- Gives a small indoor robot its grip; 65 mm across.
- Measured from the wheel's mid-plane, the same on both sides:
  - rim seats 48.5 across, in grooves from 9.2 to 11.8
  - a rib of 51 inside each groove
  - flanges 52 across, ending at 13
- A foam ring inside carries part of the load: 59.8 across, 16 wide.
- A steel bracket stands 17 mm inboard of the mid-plane.
- Load: 20 N weight; up to 30 N of drive, both directions.
- It must not creep round the rim, and it has to be fitted over the flanges by hand.
- Hard floors and carpet, dry; 30,000 a year.

Grip in both directions and a hand fit call for a soft, stretchy rubber. Natural rubber has both: the beads stretch only 7% to pass the flanges.

The carcass is 1.5 mm, thin enough to flex, and its crown rests on the foam ring at 59.8. The beads fill the rim's grooves with 0.03 mm left for glue. At 30 N of drive the glue carries about 40 N over two beads, some 0.05 MPa, so creep isn't a concern if the joint is sound.

The tyre is 27 wide, which covers the flanges by 0.5 on each side and stays 3.5 clear of the bracket.

The tread is 1.1 deep, in 24 equal pitches. One half of each pitch is the other turned by 180°, so it grips alike forward and back. Slits of 0.8 let the blocks give. It is transfer moulded in four tread segments of six pitches each, round a core from which it is stripped.

The part in CadQuery (millimetres):

```python
"""Tyre."""

from math import cos, degrees, radians, sin
import cadquery as cq

TYRE_D = 65
GLUE_GAP = 0.03
RIM_D = 52
RIM_W = 26
BARREL_D = 48.5
FLANGE_T = 1.2
BEAD_W = 2.6
RIB_D = 51
RIB_SLOPE = 0.1
TYRE_W, TREAD_HALF, TREAD_R, TREAD_DEPTH, SHOULDER_R = 27, 9, 4.2, 1.1, 3
CARCASS_T = 1.5
PITCHES, TREAD_PHASE, SIPE_W = 24, -4, 0.8
CENTRE_BLOCK = ((-3.8, 1.6), (-3.8, -5.7), (1.2, -6.4), (3.5, -4.1), (3.2, -3.4), (-0.6, -2.8), (-0.6, 1.2))
CENTRE_SIPE = ((-2.2, -0.4), (-2.2, -4.3), (1, -4.8))
SHOULDER_BLOCK = ((-6.1, -14), (1.5, -14), (1.5, -8.2), (0.5, -7.2), (-4.8, -6.5), (-6.1, -7.9))
SHOULDER_SIPE = ((-4.5, -11.6), (-4.5, -8.2), (-0.1, -8.8), (-0.1, -11.6))
SHOULDER_NOTCH = ((-2.3, -10.4), (-2.3, -15))


def sipe(plane, path):
    cut = cq.Workplane(plane)
    if len(path) > 2:
        cut = cut.polyline(path).offset2D(SIPE_W / 2, "arc")
    else:
        (x, top), (_, bottom) = path
        cut = cut.center(x, (top + bottom) / 2).slot2D(top - bottom + SIPE_W, SIPE_W, 90)
    return cut.extrude(6)


def tyre_body(inside):
    """The carcass turned about its axis: its outer skin down to the beads, or the room within it."""
    crown = TYRE_D / 2 - TREAD_DEPTH - inside * CARCASS_T
    seat, flange = BARREL_D / 2 + GLUE_GAP, RIM_D / 2 + 0.1
    bead_out = RIM_W / 2 - FLANGE_T - RIB_SLOPE
    bead_in = RIM_W / 2 - FLANGE_T - BEAD_W
    if inside:
        wall = (crown - 2.2, TYRE_W / 2 - CARCASS_T - 0.4)
        shoulder = (crown, wall[1] - 2.2)
    else:
        shoulder, wall = (crown, TYRE_W / 2 - SHOULDER_R), (crown - SHOULDER_R, TYRE_W / 2)
    section = (
        cq.Workplane("XZ")
        .moveTo(crown, 0)
        .lineTo(*shoulder)
        .tangentArcPoint(wall, relative=False)
    )
    if inside:
        section = section.lineTo(RIB_D / 2, bead_in).lineTo(0, bead_in).lineTo(0, 0)
    else:
        section = (
            section.tangentArcPoint((flange, RIM_W / 2), relative=False)
            .lineTo(flange, bead_out + RIB_SLOPE)
            .lineTo(seat, bead_out)
            .lineTo(seat, 0)
        )
    return section.mirrorX().revolve(360, (0, 0, 0), (0, 1, 0))


def tread_block(outline, *sipes):
    """One block, cut flat and then turned to its place around the tyre."""
    xs = [x for x, _ in outline]
    middle = (min(xs) + max(xs)) / 2
    flat = cq.Plane(origin=(TYRE_D / 2 + 1, middle, 0), xDir=(0, -1, 0), normal=(-1, 0, 0))
    block = cq.Workplane(flat).polyline(outline).close().extrude(6)
    for path in sipes:
        block = block.cut(sipe(flat, path))
    return block.rotate((0, 0, 0), (0, 0, 1), -degrees(2 * middle / TYRE_D))


def tread_blocks():
    """The four blocks of one pitch, standing on +X."""
    depth = TREAD_DEPTH + CARCASS_T / 2
    centre = (TYRE_D / 2 - TREAD_R, TREAD_HALF)
    arc_mid, arc_end = [
        (centre[0] + TREAD_R * cos(radians(a)), centre[1] + TREAD_R * sin(radians(a))) for a in (40, 80)
    ]
    band = (
        cq.Workplane("XZ")
        .moveTo(TYRE_D / 2, 0)
        .lineTo(TYRE_D / 2, TREAD_HALF)
        .threePointArc(arc_mid, arc_end)
        .lineTo(TYRE_D / 2 - depth, TYRE_W / 2 - SHOULDER_R)
        .lineTo(TYRE_D / 2 - depth, 0)
        .mirrorX()
        .revolve(360, (0, 0, 0), (0, 1, 0))
        .rotate((0, 0, 0), (0, 0, 1), 180)
    )
    half = tread_block(CENTRE_BLOCK, CENTRE_SIPE).union(
        tread_block(SHOULDER_BLOCK, SHOULDER_SIPE, SHOULDER_NOTCH)
    )
    return half.union(half.rotate((0, 0, 0), (1, 0, 0), 180)).intersect(band)


blocks = tread_blocks().solids().vals()
tread = cq.Workplane("XY").newObject(
    [
        block.rotate(cq.Vector(0, 0, 0), cq.Vector(0, 0, 1), TREAD_PHASE + k * 360 / PITCHES)
        for k in range(PITCHES)
        for block in blocks
    ]
)

result = tyre_body(False).cut(tyre_body(True)).union(tread)
```
